Corner piece, right front, of a delivery robot's cabin. Measure sideways from the centre plane, back from the face, up from the ledge it stands on.
- Face window and brow, 3 mm thick, are bonded on up to 180 mm out; the brow's radius is 85 mm, the roof at 315.
- A foam gasket, 6 mm wide and squeezed to 2 mm, lies on the ledge under window, side panel and this piece's skin. A foam seal under the brow, 147 to 163 back and 305 to 312 up, runs out to 180.5.
- The side panel, 3 mm thick, has its outer face at 226 out; it begins 75 back and ends 247 up.
- The lid's 3 mm seam crosses the roof bevel from (180 out, 163 back) to (226 out, 198 back). Its rain must leave over the side panel.
- Two lamp lenses, 202 × 7 mm, stand upright 30 mm apart on the corner's chamfer, centred 113 up. Their board has two M3 screws 120 mm apart, and lies 12 mm behind the chamfer's outer face.
- M4 screws come from below at (172, 14) and from a bulkhead 180 back at (190 out, 256 up). A 5.5 mm hole at (205, 66) lies over a wheel, out of a driver's reach.

It carries under 1 kg. Sun, rain. 50 a year.

Bevels, a rain channel, lamp slots and screw bosses meet here at odd angles. A mould would need several slides, and 50 a year can't pay for them. Printing in PA12 powder makes it in one piece without supports, and paint protects it from the sun.

The skin is 4 mm thick. Rebates along its edges take window, brow and side panel, with 14 mm flanges behind the window and brow to glue them to. The side panel lies flush; window and brow stand 2.2 mm proud of the post's edge, which is left blunt there. The side panel's rebate has extra room for it to grow in the heat.

Under the lid's slanted seam runs a trough 13 mm deep with 2 mm walls. It follows the seam down the bevel and ends in a sill just above the side panel, where the water runs out.

Two slots pierce the chamfer for the lenses. Between them, behind the skin, two 10 mm bosses hold M3 inserts for the board. The inner foot and a lug at the bulkhead take M4 inserts. Over the wheel no screw can be driven, so a 5 mm peg stands in the hole there.

CAD program (build123d, mm):

```python
"""Right front post, built as the left one and then mirrored.

x = 0 is the robot's centre plane, with its right at -x; the face lies at y = -360, and the ledge's top at z = 240.
"""

import math
from functools import cache
from build123d import *

SIDES = (1, -1)  # left, right
ENDS = (-1, 1)  # front, rear


def grid(du, dv, u=0, v=0):
    """The corners of a hole pattern about (u, v); two holes if one pitch is 0."""
    return sorted({(u + a * du / 2, v + b * dv / 2) for a in SIDES for b in SIDES}, reverse=True)


INSERT = {3: (4, 5), 4: (5, 8)}  # hole, length
GASKET_GAP = 2
FACE_X, SIDE_X = 180, 226  # half widths of face and roof, and of the cabin
END_Y = 360  # face and rear panel
WAIST_Z, EAVE_Z, ROOF_Z = 240, 487, 555
FOOT_Z = WAIST_Z + GASKET_GAP  # panels and posts stand on a gasket
SIDE_Y0, SIDE_Y1, SIDE_R = -285, 290, 22  # side panel
BROW_R, TAIL_R = 85, 76
BEVEL = math.atan2(SIDE_X - FACE_X, ROOF_Z - EAVE_Z)  # lean of the roof bevel from upright
PANEL = 3
POST_WALL = 4
SEAM = 0.5
POST_LIP = 2.2  # beside face, brow and rear panel a post ends so far behind their skin, in a land of 0.8 or more
LAP = 14
STRIP_W, STRIP_L, STRIP_Z, STRIP_PITCH = 7, 202, 353, 30
AXLE_Y = {-1: -278, 1: 262}
TUBE = 25
SHEET = 2
ARM_L = 105
LEG_W = 35
PIVOT_Y = {end: AXLE_Y[end] - end * ARM_L for end in ENDS}
PAN_Y = {end: PIVOT_Y[end] - end * LEG_W / 2 for end in ENDS}
CROSS_Y = {end: PAN_Y[end] + end * TUBE / 2 for end in ENDS}
BAR, RIM_Z = 20, 483
BAR_Y = {-1: CROSS_Y[-1], 1: AXLE_Y[1]}
BAR_TOP_Z = RIM_Z - BAR / 2
LUG_X, LUG_Z, LUG, FOOT_PITCH, FOOT_IN = 190, {-1: 496, 1: BAR_TOP_Z}, 12, 50, 13  # where the corner posts are screwed on
NOSE_FOOT, PEG_D = (172, -346), 5  # a driver reaches this screw between skirt and wheel; over the wheel a peg stands in the ledge
BULKHEAD_Y = BAR_Y[-1] - BAR / 2 - SHEET  # its front face
TROUGH_DEEP, TROUGH_WALL, TROUGH_TOP, TROUGH_EDGES, TROUGH_END = 13, 2, 540, (-5, 16), -164
BROW_SEAL_W = 16
STRIP_HOLES = grid(0, 120)
STRIP_DEEP = 12
LID_Y, LID_FOOT_Y, LID_GAP = -197, -162, 3  # the seam on the roof, where it meets the eave, and its width
UP = (Align.CENTER, Align.CENTER, Align.MIN)


def block(x0, x1, y0, y1, z0, z1, mode=Mode.ADD):
    """A box between its faces, in the part being built."""
    with Locations(((x0 + x1) / 2, (y0 + y1) / 2, (z0 + z1) / 2)):
        Box(abs(x1 - x0), abs(y1 - y0), abs(z1 - z0), mode=mode)


def rod(d, z0, z1, at=((0, 0),), on=Plane.XY, mode=Mode.ADD):
    """Round bars square to a plane, in the part being built."""
    with Locations(*[on.location * Pos(u, v, min(z0, z1)) for u, v in at]):
        Cylinder(d / 2, abs(z1 - z0), align=UP, mode=mode)


def bore(d, z0, z1, at=((0, 0),), on=Plane.XY):
    rod(d, z0, z1, at, on, Mode.SUBTRACT)


def patch(u0, u1, v0, v1, r=0, mode=Mode.ADD):
    """A rectangle between its edges, in the sketch being built."""
    with Locations(((u0 + u1) / 2, (v0 + v1) / 2)):
        if r:
            RectangleRounded(abs(u1 - u0), abs(v1 - v0), r, mode=mode)
        else:
            Rectangle(abs(u1 - u0), abs(v1 - v0), mode=mode)


def wall(y):
    """An upright face that looks forward; points on it are (x, z)."""
    return Plane.XZ.offset(-y)


def arched(x, y0, y1, top, front_r, rear_r, foot=WAIST_Z - 10):
    """An outline across x with two round top corners."""
    with BuildSketch(Plane.YZ.offset(x)) as outline:
        patch(y0, y1, foot, top)
        fillet(outline.vertices().group_by(Axis.X)[0].sort_by(Axis.Y)[-1], front_r)
        fillet(outline.vertices().group_by(Axis.X)[-1].sort_by(Axis.Y)[-1], rear_r)
    return outline.sketch


def roof_line(x, inset):
    return arched(x, inset - END_Y, END_Y - inset, ROOF_Z - inset, BROW_R - inset, TAIL_R - inset)


def side_line(x, inset, foot=WAIST_Z - 10):
    return arched(x, SIDE_Y0 + inset, SIDE_Y1 - inset, EAVE_Z - inset, SIDE_R - inset, SIDE_R - inset, foot)


@cache
def cabin(bevel=0, roof=0, side=0):
    """The cabin as a solid, with its bevels, its roof and ends, and its sides set in by so much."""
    shift = bevel / math.cos(BEVEL)
    roof_x, side_x = FACE_X - shift + roof * math.tan(BEVEL), SIDE_X - side
    side_in = (shift - side) / math.tan(BEVEL)
    with BuildPart() as solid:
        loft([side_line(-side_x, side_in), roof_line(-roof_x, roof), roof_line(roof_x, roof), side_line(side_x, side_in)], ruled=True)
    return solid.part


def corner_plane(side, end):
    """The middle of an upright chamfer at floor level: y up, z outward. end is -1 at the front."""
    a, b = Vector(side * FACE_X, end * END_Y), Vector(side * SIDE_X, SIDE_Y1 if end > 0 else SIDE_Y0)
    out = Vector(side * abs(b.Y - a.Y), end * abs(b.X - a.X)).normalized()
    return Plane((a + b) / 2, x_dir=Vector(0, 0, 1).cross(out), z_dir=out)


def lid_plan(gap):
    """All that lies behind the lid's front seam, at eave height."""
    run = (LID_FOOT_Y - LID_Y) / (SIDE_X - FACE_X)
    inward = gap * math.tan(math.atan(run) / 2)
    half = [(FACE_X - inward, LID_Y + gap), (SIDE_X + LAP, LID_FOOT_Y + gap + run * (LAP + inward)), (SIDE_X + LAP, END_Y + LAP)]
    with BuildSketch(Plane.XY.offset(EAVE_Z + gap)) as outline:
        Polygon(*half, *[(-x, y) for x, y in reversed(half)], align=None)
    return outline.sketch


def bevel_x(z, inset):
    """Where the left roof bevel lies at a height, set in by so much."""
    return SIDE_X - (z - EAVE_Z) * math.tan(BEVEL) - inset / math.cos(BEVEL)


def trough_plan(inset):
    """A strip along the lid's left slanted seam, which turns square to the side at its foot."""
    run = (LID_FOOT_Y - LID_Y) / (SIDE_X - FACE_X)
    edges = ((LID_Y + TROUGH_EDGES[0] + inset, BULKHEAD_Y - TROUGH_WALL + inset), (LID_Y + TROUGH_EDGES[1] - inset, TROUGH_END - inset))
    front, back = ([(FACE_X - LAP, top), (FACE_X, top), (FACE_X + (foot - top) / run, foot), (SIDE_X + LAP, foot)] for top, foot in edges)
    with BuildSketch() as strip:
        Polygon(*front, *reversed(back), align=None)
    return strip.sketch


def trough():
    """Catches the rain under the lid's left slanted seam, and ends in a sill just over the side panel."""
    sill, foot = EAVE_Z + SEAM, RIM_Z + SEAM
    slope = lambda inset, *heights: [(bevel_x(z, inset), z) for z in heights]
    with BuildPart() as body:
        with BuildSketch(Plane.XZ):
            Polygon(*slope(TROUGH_DEEP, TROUGH_TOP, foot), (SIDE_X - PANEL, foot), (SIDE_X - PANEL, sill), *slope(POST_WALL - 1, sill, TROUGH_TOP), align=None)
        extrude(amount=END_Y)
        extrude(trough_plan(0), amount=ROOF_Z, mode=Mode.INTERSECT)
        for deep, outline in ((TROUGH_DEEP - TROUGH_WALL, trough_plan(TROUGH_WALL)), (POST_WALL + SEAM, lid_plan(0))):
            with BuildPart(mode=Mode.SUBTRACT):  # the channel, and room for the lid
                with BuildSketch(Plane.XZ):
                    Polygon(*slope(deep, ROOF_Z, sill), *slope(0, sill, ROOF_Z), align=None)
                extrude(amount=END_Y)
                extrude(outline, amount=ROOF_Z, mode=Mode.INTERSECT)
        block(bevel_x(sill, POST_WALL + SEAM), SIDE_X, TROUGH_END - TROUGH_WALL, 0, sill, ROOF_Z, Mode.SUBTRACT)  # the sill is flat beyond the rear wall
    return body.part


@cache
def border():
    """The dark bevel round the left side, with rebates in which the panels lie."""
    with BuildPart() as ring:
        add(cabin())
        add(cabin(POST_WALL, 2 * PANEL, 2 * PANEL), mode=Mode.SUBTRACT)
        block(FACE_X - LAP, SIDE_X + 1, -END_Y - 1, END_Y + 1, FOOT_Z, ROOF_Z + 1, Mode.INTERSECT)
        extrude(roof_line(0, -1) - roof_line(0, PANEL), amount=FACE_X + SEAM, dir=(1, 0, 0), mode=Mode.SUBTRACT)
        extrude(roof_line(0, -1) - roof_line(0, POST_LIP), amount=SIDE_X, dir=(1, 0, 0), mode=Mode.SUBTRACT)  # the land on the rebate's lip
        extrude(side_line(SIDE_X - PANEL, -2 * SEAM), amount=2 * PANEL, mode=Mode.SUBTRACT)  # with room for the panel to grow
        extrude(side_line(FACE_X, LAP), amount=SIDE_X, mode=Mode.SUBTRACT)
    return ring.part


def post_feet(side, end):
    """Where a corner post stands on the ledge: the inner foot, then the outer one."""
    feet = sorted((tuple(corner_plane(side, end).from_local_coords((u, 0, -FOOT_IN)))[:2] for u, _ in grid(FOOT_PITCH, 0)), key=lambda p: abs(p[0]))
    return feet if end > 0 else [(side * NOSE_FOOT[0], NOSE_FOOT[1]), feet[1]]


def foot_screws(side, end):
    return post_feet(side, end)[:2 if end > 0 else 1]


FOOT_PEGS = [post_feet(side, -1)[1] for side in SIDES]


def post_fixings(end):
    """Two feet and a lug, in the left corner post being built; the lug and those feet that take a screw have holes for inserts."""
    face = BULKHEAD_Y if end < 0 else BAR_Y[1] + BAR / 2
    with BuildPart(mode=Mode.PRIVATE) as pads:
        block(LUG_X - LUG / 2, SIDE_X - PANEL - 1, face, face + end * LUG, LUG_Z[end] - LUG / 2, LUG_Z[end] + LUG / 2)
        for foot in post_feet(1, end):
            out = (0, -1, 0) if foot == NOSE_FOOT else corner_plane(1, end).z_dir
            with BuildSketch(Plane((*foot, FOOT_Z), x_dir=out, z_dir=(0, 0, 1))):
                patch(-LUG / 2, LAP, -LUG / 2, LUG / 2)
            extrude(amount=LUG - 1)
        add(cabin(1, PANEL + 1, 1), mode=Mode.INTERSECT)
    add(pads.part)
    rod(LUG - 1, WAIST_Z, FOOT_Z, post_feet(1, end))
    hole, length = INSERT[4]
    bore(hole, WAIST_Z, WAIST_Z + length + 1, foot_screws(1, end))
    bore(hole, 0, -end * (length + 2), [(LUG_X, LUG_Z[end])], wall(face))


@cache
def front_post():
    chamfer_face = corner_plane(1, -1)
    bosses = [(u, STRIP_Z + v) for u, v in STRIP_HOLES]
    with BuildPart() as post:
        add(border())
        extrude(lid_plan(0), amount=ROOF_Z, mode=Mode.SUBTRACT)
        block(0, 2 * SIDE_X, BULKHEAD_Y - 1, 2 * END_Y, 0, EAVE_Z + SEAM, Mode.SUBTRACT)
        block(0, FACE_X + SEAM, LID_Y - BROW_SEAL_W - 1, 0, EAVE_Z, ROOF_Z, Mode.SUBTRACT)  # the brow seal runs through
        block(FACE_X, 2 * SIDE_X, BULKHEAD_Y + 2 * LID_GAP, 0, EAVE_Z, EAVE_Z + LID_GAP, Mode.SUBTRACT)  # scupper
        post_fixings(-1)
        rod(PEG_D, WAIST_Z - GASKET_GAP, WAIST_Z, FOOT_PEGS[:1])
        add(trough())
        with BuildSketch(chamfer_face):
            with Locations(*grid(STRIP_PITCH, 0, 0, STRIP_Z)):
                SlotOverall(STRIP_L, STRIP_W, rotation=90)
        extrude(amount=-2 * POST_WALL, mode=Mode.SUBTRACT)
        rod(10, -STRIP_DEEP, -1, bosses, chamfer_face)  # for the strip board
        bore(INSERT[3][0], -STRIP_DEEP, -POST_WALL, bosses, chamfer_face)
    return post.part


part = front_post()
plane = Plane.YZ

with BuildPart() as other:
    mirror(part, plane)

result = other.part
```
